Behind the cassette well stand two posts, left and right of the elevator. They hold up the ends of its head plate and carry sensor strips, cables and, on the left, part of the power supply's bracket. One design should serve both sides; that makes 400 a year.

Heights are from the base plate; x runs forward from the lift rods, y sideways from the middle.

- Base plate: 8 mm thick, M4 clearance holes at x = -5.5, y = ±84. Head plate: underside at 187 mm, countersunk for M2.5 at the same x and y.
- Sensor strip: 1 mm thick, on the front; its middle must lie at x = 0. M3 screws at 37 and 147 mm.
- Sensors travel past on the elevator, and reach out to y = ±77.
- Behind: supply bracket at 112 and 172 mm (left), cable clip at 112 mm (right), all M3.
- Outer sides: cable mounts, M3, at 62 and 102 mm, on the left also at 31 mm.

If the elevator jams, the head plate pulls each post forward with about 13 N.

A plain 10 mm square bar does all of this. Its front face lies at x = -0.5, which puts the middle of a 1 mm strip at x = 0. Its inner face lies at y = 79, 2 mm clear of the passing sensors.

To make one piece fit both sides, I tap every cross hole right through. The left post then takes its cable mounts on one face and the right post on the opposite one. Strip and bracket likewise share one row of holes, from the front and from behind. The two rows lie at different heights, so no holes meet.

An M4 thread 11 mm deep holds the foot, and an M2.5 thread 9 mm deep the head plate.

I mill it from 6061, which is light and taps cleanly; both ends are faced, because the 187 mm length carries the head plate. At the lowest hole from front to back, 13 N gives 13 x 150/117 = 17 MPa.

CAD program (build123d, mm):

```python
"""Tower post.

The origin is the middle of its foot, which stands on the base plate at x = -5.5, y = 84 or -84.
The constants with Z in their names are heights above the bench, 33 mm below the base plate's top.
"""

from build123d import *

UP = (0, 0, 1)
DOWN = (0, 0, -1)
BACK = (-1, 0, 0)
LEFT = (0, -1, 0)
CUT = Mode.SUBTRACT
LOW = (Align.CENTER, Align.CENTER, Align.MIN)
M2_5 = 2.5
M3 = 3
M4 = 4
BLIND = {2.5: 9, 3: 9, 4: 11}
Z_BASE = 25
BASE_T = 8
Z_FLOOR = Z_BASE + BASE_T
SUPPLY_STAYS_Z = (145, 205)
Z_HEAD = 220
POST = 10
STRIP_SCREWS_Z = (70, 180)


def facing(points, way=UP):
    return [Plane(p, z_dir=way).location for p in points]


def pins(points, way, d, length, mode=Mode.ADD):
    with Locations(*facing(points, way)):
        Cylinder(d / 2, length, align=LOW, mode=mode)


def drill(points, way, d, depth):
    pins(points, way, d, depth, CUT)


POST_TIES_Z = (64, 95, 135)

tall = Z_HEAD - Z_FLOOR
with BuildPart() as post:
    Box(POST, POST, tall, align=LOW)
    drill([(0, 0, 0)], UP, M4, BLIND[4])
    drill([(0, 0, tall)], DOWN, M2_5, BLIND[2.5])
    drill([(POST / 2, 0, z - Z_FLOOR) for z in STRIP_SCREWS_Z + SUPPLY_STAYS_Z], BACK, M3, POST)
    drill([(0, POST / 2, z - Z_FLOOR) for z in POST_TIES_Z], LEFT, M3, POST)

result = post.part
```
